Please design the shin tube of a leg prosthesis. It stands in two slit clamps with 30 mm bores. Measured up from the lower clamp's seat, that clamp's rim is at 31 mm, the upper clamp begins at 89 mm, and its seat is at 119 mm.

The lower clamp's rim has a notch of 4 mm radius, centred at 31.5 mm and 23 degrees to the side of the foot's forward direction. Something on the tube must lie in it, so that the foot returns to the same angle after service.

The worst load is 1,226 N upward, 118 mm ahead of the tube's axis, repeated at every step. Clinics cut the upper end to suit the wearer. Sweat and rain reach the tube, and low mass matters. We build 300 legs a year.

Both clamps fix the outside at 30 mm; I make it 29.96 mm so that it slides in. The length is the full 119 mm between seats, with 0.5 mm chamfers to enter the bores.

The free choices are wall and material. A 2 mm wall gives a section modulus of 1,143 mm³, and 145 N m then makes 127 MPa. That suits 7075-T6 aluminium, and the tube weighs about 58 g; in steel it would weigh 163 g. It is turned to length from tube and anodised against sweat.

One M4 hole through the wall, 31.5 mm up, takes a button-head screw whose head lies in the notch. The hole sits at the clamp's rim, where the tube bears the full 145 N m, close to the side that is squeezed. The remaining section sees about 145 MPa, and the hole's edge more, so this spot must be watched in the load test. The cut end is the upper one, so shortening leaves the hole alone.

The model, in CadQuery:

```python
"""Pylon."""

import cadquery as cq

CHASSIS_Z = 212
TUBE_DEPTH = 30
PYLON_D, PYLON_WALL, PYLON_FIT = 30, 2, 0.04
ANKLE_Z = 100
CLAMP_SEAT = 23
PYLON_Z = ANKLE_Z + CLAMP_SEAT
PYLON_L = CHASSIS_Z + TUBE_DEPTH - PYLON_Z
INDEX_Z = 31.5

notch = cq.Workplane("YZ", origin=(0, 0, INDEX_Z)).circle(4 / 2).extrude(PYLON_D)

pylon = (
    cq.Workplane("XY")
    .circle((PYLON_D - PYLON_FIT) / 2)
    .extrude(PYLON_L)
    .edges("%CIRCLE")
    .chamfer(0.5)
    .faces(">Z")
    .workplane(origin=(0, 0, PYLON_L))
    .hole(PYLON_D - 2 * PYLON_WALL)
    .cut(notch)
)

result = pylon
```
